Behind its suction mouth, a household robot drags a damp cloth over hard floors. The cloth hangs under a light plate that floats up and down.

What it has to fit and do:
- The plate's underside is 170 x 110 mm with 8 mm corners. Nothing may stick out past it.
- Two strips of hook tape, 156 x 20 mm, run across the plate, 38 mm before and behind its middle.
- The tape's face can move between 2.5 and 5 mm above the floor.
- Only the weight of the plate and the damp cloth presses, about 0.8 N.
- The user wets it by hand, peels it off, washes it and puts it back without tools.
- 100,000 a year, plus spares.

So little weight cannot scrub, so the fibre has to do the work: 0.8 N on 170 x 110 mm is only about 43 Pa. Microfibre fleece picks up fine dust at that pressure and holds water without a tank. Dried stains will remain.

Its loops also catch the hook tape directly. The cloth needs no backing, pockets or buttons, and peels off for washing.

The outline repeats the plate's, 170 x 110 mm with 8 mm corners, so it wipes the full width and no loose edge can catch.

Thickness is 3.5 mm. The plate can sink until its tape is 2.5 mm above the floor, so the pile may wear or pack down by 1 mm, the 0.5 mm that the hooks sink in included, before the plate hangs on its stops and stops pressing. A flat shape in soft sheet is die-cut.

CAD program (FreeCAD, mm):

```python
"""Mop cloth."""

import FreeCAD as App
import Part
from FreeCAD import Vector

MOP_W = 170
MOP_L = 110
MOP_R = 8
CLOTH_T = 3.5

cloth = Part.makeBox(MOP_W, MOP_L, CLOTH_T, Vector(-MOP_W / 2, -MOP_L / 2, 0))
corners = [
    e for e in cloth.Edges
    if abs(e.Vertexes[0].Z - e.Vertexes[-1].Z) > CLOTH_T / 2
]
cloth = cloth.makeFillet(MOP_R, corners)

result = cloth
Part.show(result)
```
